Four of these hold the deck of a small tracked carrier above its frame. Each stands on the flat top of a steel cross tube, and ends under a 12 mm thick tapped cap whose upper face must be 183 above that cross tube. An M12 screw comes down through the cap and sticks out 2.5 below it.

Around the post's axis there is room for 21 mm to the cross tube's nearer edge, which is rounded, 42 to the motor beside the rear posts, and 34 to the battery hood.

A payload on the deck's corner presses one post with 5.4 kN. On a 10 degree ramp the load also pushes sideways, with about 500 N over all the posts. The machine works outdoors and is painted after welding. 1,200 a year, and the same piece should fit all four places.

This is a short column with a light load, so the section is chosen for its foot and its cap more than for strength. Square tube of 40 x 40 x 2 in S235 nearly fills the 21 mm to the cross tube's edge, where the weld bridges the rounding, and gives the cap a seat on four walls.

Its area is about 297 mm², so 5.4 kN makes 18 MPa. If one post took all 500 N of side load at its top, the foot would see 500 x 183 = 92 N m, around 26 MPa.

The length is 183 less the 12 mm cap: 171. A saw cut at each end is all the work, and a stop on the saw keeps the four alike, which matters because the deck sits on all of them. The open inside leaves room for the screw's tip.

The part in FreeCAD (millimetres):

```python
"""Post."""

import FreeCAD as App
import Part
from FreeCAD import Vector

BEAM_T = 5
BEAM_R = 5
BEAM_TOP = 214
CROSS_TOP = BEAM_TOP - BEAM_R - BEAM_T  # height of the cross tube's top face, on which the post stands
POST, POST_WALL, POST_CAP_T = 40, 2, 12
DECK_TOP = 430
DECK_T = 3
RIM_H = 40
DECK_UNDER = DECK_TOP - DECK_T - RIM_H
POST_L = DECK_UNDER - POST_CAP_T - CROSS_TOP


def tube_radius(wall):
    return 1.5 * wall


def rounded_bar(w, h, r, length):
    bar = Part.makeBox(w, h, length, Vector(-w / 2, -h / 2, 0))
    corners = [e for e in bar.Edges if abs(e.CenterOfMass.z - length / 2) < 1e-6]
    return bar.makeFillet(r, corners)


def box_section(w, h, wall, length):
    outer = rounded_bar(w, h, tube_radius(wall), length)
    inner = rounded_bar(w - 2 * wall, h - 2 * wall, tube_radius(wall) - wall, length)
    return outer.cut(inner)


w = POST
h = POST
wall = POST_WALL
length = POST_L

tube = box_section(w, h, wall, length)

result = tube
Part.show(result)
```
